A circuit breaker hangs on two pull-out rails. Each rail must lock to the carriage beside it when pushed home, by the latch's own weight, and stay locked when a short circuit throws the breaker outward.

Datum: the pivot, a 9 mm stud on the rail with 4.7 mm between rail and head. Distances are to the rear and up.

- The latch lies in the plane of the carriage, a 4 mm plate.
- The carriage's lip runs from 20 to 45 to the rear, with its top 3 up. Behind it is a pocket whose floor is 2.5 below the pivot.
- A 4 mm pin, pressed into the latch 43 to the rear and 9 up, lifts it by up to 7°.
- A pin head limits the room to 62 to the rear.
- Pull on each latch: 3.5 kN in a fault.

Needed: 2,400 a year.

The 3.5 kN pulls on the lip's rear face, almost in line with the pivot, but the latch's arm has to pass over the lip. The arm is 11.8 mm high and 4 mm thick, with its middle 8.4 mm above the pull. At the pin's hole that gives about 330 MPa of bending and 110 of tension, 440 MPa together. S355 would yield, so the latch is laser-cut from 450 HB wear plate. This also resists wear at the nose without heat treatment.

The nose hangs 4.5 mm behind the lip, with 0.2 mm of play, and stays 1 mm off the pocket's floor. The 7° of lift raises it 5.5 mm, enough to clear. Its rear edge slopes at 35°, so that it rides over the lip when the rail is pushed in.

The pivot hole is reamed to 9.1 mm so that the latch falls freely. The surface is blackened.

The part in OpenSCAD (millimetres):

```openscad
// Rail latch. Its nose rides over the carriage's lip and drops behind it

$fn = 96;

PLAY = 0.2;
RAIL_T = 4;
RAIL_LATCH = [12, 140];
LATCH_LIP = [57, 143];
RAIL_LATCH_PIN = [55, 149];
RAIL_LATCH_PIN_D = 4;
HUB_D = 17;
PIVOT_D = 9.1;

function seen_from(origin, point) = point - origin;

function unit(v) = v / norm(v);

// Points of the arc that rounds corner p, between its neighbours a and b
function arc(a, p, b, radius) =
    let (
        u = unit(a - p),
        v = unit(b - p),
        half = acos(u * v) / 2,
        middle = p + unit(u + v) * radius / sin(half),
        start = p + u * radius / tan(half) - middle,
        from = atan2(start[1], start[0]),
        turn = sign(u[1] * v[0] - u[0] * v[1]) * (180 - 2 * half),
        steps = ceil($fn * abs(turn) / 360)
    )
    [for (i = [0:steps]) middle + radius * [cos(from + turn * i / steps), sin(from + turn * i / steps)]];

function xy(corner) = [corner[0], corner[1]];

// A face through corners [u, v] or [u, v, radius].
module outline(corners) {
    n = len(corners);
    polygon([
        for (i = [0:n - 1])
            let (c = corners[i])
            each len(c) > 2
                ? arc(xy(corners[(i + n - 1) % n]), xy(c), xy(corners[(i + 1) % n]), c[2])
                : [c]
    ]);
}

lip = seen_from(RAIL_LATCH, LATCH_LIP)[0];
top = seen_from(RAIL_LATCH, LATCH_LIP)[1];

module latch() {
    rotate([90, 0, 90])
        linear_extrude(height = RAIL_T, center = true)
            difference() {
                union() {
                    circle(d = HUB_D);
                    outline([
                        [0, -8], [6, -8, 5], [16, top + PLAY, 5],
                        [lip + PLAY, top + PLAY], [lip + PLAY, top - 4.5], [lip + 2, top - 4.5],
                        [lip + 12, top + 2.5, 1], [lip + 12, top + 12, 3],
                        [16, top + 12, 5], [5, 8, 5], [0, 8]
                    ]);
                }
                circle(d = PIVOT_D);
                translate(seen_from(RAIL_LATCH, RAIL_LATCH_PIN))
                    circle(d = RAIL_LATCH_PIN_D);
            }
}

latch();
```
